At the top of each leg of a motion platform, a hollow rod has to be joined to the flange of a universal joint. It is in plain view, in a dusty workshop.

Measure down the leg from the joint flange's face.

1. Joint flange: 65 mm across, 4 mm thick, with a 35 mm pilot 2.5 mm high and six M4 screws on a 56 mm circle.
2. Rod: 32 mm outside, 22 mm bore, its end threaded M30 × 1.5 over 26 mm and chamfered 1.2 mm. It is screwed in last, with the joint already in place, and must stay tight.
3. With the leg fully in, the cylinder's cap stands 43 mm below the datum, and up to 5 mm nearer if a drive runs away.
4. Load: 3.9 kN of push or pull along the rod, reversing constantly, and with it up to 7 N m of twist from the ball screw that drives the rod.

Quantity: 300 a year.

It is in plain view and has a fine thread under reversing load, so I turn it from stainless steel 304, which needs no coating on thread or faces.

It is a 65 mm flange, 7 mm thick, on a hub 38 mm across and 29 mm long. At 36 mm in all it stays 7 mm clear of the cap, and 2 mm in a runaway. The flange has a 35 mm recess 3 mm deep for the pilot, and six M4 threads right through.

The rod bottoms in the hub, 25 mm deep, so the thread is tightened against a firm stop and doesn't rock when the load reverses. Tightened to 60 N m, it clamps with about 10 kN (60 / (0.2 × 0.030)), so a pull of 3.9 kN doesn't part it and 7 N m doesn't turn it. The rod's end bears on about 218 mm², or at most 64 N/mm² with clamping force and push together. A relief 4 mm wide at the bottom lets the thread run out. There the hub's section is 404 mm², so clamping force and pull together give at most 34 N/mm², and 304 yields at about 200. Medium thread lock and a radial M4 set screw lock the thread. Hub and thread come from one chucking, the joint's seat from a second.

CAD program (CadQuery, mm):

```python
"""Rod flange. z = 0 is the hub's open end, and z runs up the leg: the joint flange's face lies at z = 36."""

import cadquery as cq

FLANGE_D = 65
FLANGE_PCD = 56
PILOT_D = 35
RECESS_H = 3
FLANGE_SCREW, FLANGE_SCREWS, FIRST_SCREW = 4, 6, 30  # size, count, and the first one's angle from the set screw, in degrees
LEAD_IN = 0.5
HUB_THREAD = 30
ROD_IN_HUB = 26
ROD_FLANGE_T, HUB_D, HUB_L, HUB_SET_Z = 7, 38, 29, 9
HUB_DEPTH, HUB_RELIEF_D, HUB_RELIEF_W, HUB_VENT = ROD_IN_HUB - 1, 30.5, 4, 20  # the rod's end bottoms in the hub

top = HUB_L + ROD_FLANGE_T

hub = cq.Workplane("XY").circle(HUB_D / 2).extrude(HUB_L).faces("<Z").edges().chamfer(LEAD_IN)
flange = (
    cq.Workplane("XY", origin=(0, 0, HUB_L))
    .circle(FLANGE_D / 2)
    .extrude(ROD_FLANGE_T)
    .edges("%CIRCLE")
    .chamfer(LEAD_IN)
    .union(hub)
)

# Pilot recess with its lead-in, vent and flange screws
flange = (
    flange.cut(cq.Workplane("XY", origin=(0, 0, top)).circle(PILOT_D / 2).extrude(-RECESS_H))
    .faces(">Z")
    .edges(cq.selectors.RadiusNthSelector(0))
    .chamfer(LEAD_IN)
    .cut(cq.Workplane("XY").circle(HUB_VENT / 2).extrude(top))
    .cut(
        cq.Workplane("XY", origin=(0, 0, top))
        .polarArray(FLANGE_PCD / 2, FIRST_SCREW, 360, FLANGE_SCREWS)
        .circle(FLANGE_SCREW / 2)
        .extrude(-ROD_FLANGE_T)
    )
)

# Threaded bore with its relief, and the set screw
thread = cq.Workplane("XY").circle(HUB_THREAD / 2).extrude(HUB_DEPTH)
relief = cq.Workplane("XY", origin=(0, 0, HUB_DEPTH - HUB_RELIEF_W)).circle(HUB_RELIEF_D / 2).extrude(HUB_RELIEF_W)
set_screw = cq.Workplane("YZ", origin=(0, 0, HUB_SET_Z)).circle(4 / 2).extrude(HUB_D)

result = flange.cut(thread).cut(relief).cut(set_screw)
```
